In a rubber mill, a hand-turned screw that sets the gap between the rolls passes through a steel post 95 mm thick, and this piece guides the screw's 39.95 mm journal there and takes its pull when the roll is drawn back, up to 2 kN. Measured from the post's inner face, a 46 mm bore runs from 47 to 77 mm and opens into a 60 mm recess, a 52 mm locknut sits against the screw's shoulder at 81.1 mm, and a 5 mm grease drilling crosses the bore at 63 mm. The screw makes about one and a half slow turns over its whole range, in a greasy workshop, and 120 pieces are needed a year.

Slow turning under grease suits bronze CuSn12 on a steel journal. I turn the bush from cast tube, with bore and seat in one chucking so that they run true.

- **Fit:** the seat is 46.05 mm and presses into the 46 mm bore. The inside is made 40.05 and closes by about as much as the seat is squeezed, which leaves some 0.05 mm of play on the journal's diameter.
- **Flange:** it is 56 mm across and 4 mm thick, and lies on the floor of the recess. Its face comes to 81 mm, 0.1 short of the locknut, so the screw turns freely but has hardly any end play.
- **Grease:** a groove 6 mm wide lies 11 to 17 mm behind the flange, right under the drilling. It leads grease round to two 5 mm holes, so the bush can be pressed in at any angle.

The seat is 28 mm long in 30 mm of bore.

The part in CadQuery (millimetres):

```python
"""Nip bush. z = 0 is the floor of the recess, 77 from the post's inner face, and z points outward, to the locknut."""

import cadquery as cq

GREASE_HOLE = 5
NIP_THREAD = 40
BUSH_D = 46
BUSH_L = 28
BUSH_FLANGE = 4
BUSH_GROOVE, BUSH_GROOVE_D = (-17, -11), 44  # leads grease round to the bush's holes


def middle(pair):
    return (pair[0] + pair[1]) / 2


def turned(profile):
    """A profile of (diameter, z), revolved about z."""
    points = [(d / 2, z) for d, z in profile]
    return cq.Workplane("XZ").polyline(points).close().revolve(360, (0, 0, 0), (0, 1, 0))


def make_nip_bush():
    seat, bore = BUSH_D + 0.05, NIP_THREAD + 0.05  # the bore closes by what the seat is pressed in
    bush = turned([(bore, 0.5 - BUSH_L), (bore + 1, -BUSH_L), (BUSH_D - 1, -BUSH_L), (seat, 2 - BUSH_L), (seat, 0), (56, 0), (56, BUSH_FLANGE), (bore, BUSH_FLANGE)])
    groove = (
        cq.Workplane("XY", origin=(0, 0, BUSH_GROOVE[0]))
        .circle((BUSH_D + 1) / 2)
        .circle(BUSH_GROOVE_D / 2)
        .extrude(BUSH_GROOVE[1] - BUSH_GROOVE[0])
    )
    grease_holes = (
        cq.Workplane("YZ", origin=(-BUSH_D / 2, 0, middle(BUSH_GROOVE)))
        .circle(GREASE_HOLE / 2)
        .extrude(BUSH_D)
    )
    return bush.cut(groove).cut(grease_holes)


result = make_nip_bush()
```
